Two of these clamp a suction pad's threaded steel sleeve in a robot's bracket, one from each side. Rental customers refit them with ordinary spanners, often too hard.

- Thread: M20 x 1 on the sleeve, with 28 mm of full thread for both nuts and the bracket.
- Bracket: 3 to 10 mm thick, hole 20.5, often aluminium.
- Tightening: 15 N m.
- Room: a circle of 35 around the axis.
- Either face may meet the bracket.
- Dry indoor air.
- 3,000 a year.

A thickness of 6 mm lets both nuts and the thickest bracket fit in 22 mm of thread, and still gives more than five turns of engagement.

Across the flats I take 27, a common spanner size. Outside the 20.5 hole it leaves a bearing ring about 3 mm wide, or 230 mm². At 15 N m the clamp force is near 3,750 N, so the bracket sees 16 MPa. A 24 mm hexagon would leave a ring of only 1.6 mm.

Hexagon bar of free-cutting steel brings the flats with it. The lathe drills, taps, chamfers and parts off, and the back is then faced. Both ends have the same 18.6° corner chamfer, down to 30.8 across corners, and the same 0.3 lead-in, so the nut fits either way up. It is tumbled, then nickel plated against rust.

The part in build123d (millimetres):

```python
"""Nut."""

import math
from build123d import *

BREAK = 0.3  # edge break and lead-in
SLEEVE_D = 20
NUT_FLATS, NUT_CORNERS, NUT_H, NUT_CHAMFER = 27, 30.8, 6, 20  # the last, in degrees, sets the corner chamfer's depth from the flats; the face starts 0.15 further in, so the cut is at 18.6


def half_section(*corners):
    """The outline of a turned shape, from (diameter, z) corners."""
    with BuildSketch(Plane.XZ) as section:
        Polygon(*[(d / 2, z) for d, z in corners], align=None)
    return section.sketch


def hexagon(flats, z):
    with BuildSketch(Plane.XY.offset(z)) as outline:
        RegularPolygon(flats / 2, 6, major_radius=False)
    return outline.sketch


def rims(part, d, z):
    """The round edges of that diameter at that height."""
    return part.edges().filter_by(GeomType.CIRCLE).filter_by(lambda e: abs(2 * e.radius - d) < 1e-3 and abs(e.arc_center.Z - z) < 1e-3)


def chamfered_hexagon(flats, corners, height, angle):
    """Half section of the turned shape that cuts back a hexagon's corners."""
    drop = (corners - flats) / 2 * math.tan(math.radians(angle))
    face = flats - BREAK
    return half_section((0, 0), (face, 0), (corners, drop), (corners, height - drop), (face, height), (0, height))


with BuildPart() as nut:
    extrude(hexagon(NUT_FLATS, 0), NUT_H)
    revolve(chamfered_hexagon(NUT_FLATS, NUT_CORNERS, NUT_H, NUT_CHAMFER), Axis.Z, mode=Mode.INTERSECT)
    Hole(SLEEVE_D / 2)
    chamfer(rims(nut, SLEEVE_D, 0) + rims(nut, SLEEVE_D, NUT_H), BREAK)

result = nut.part
```
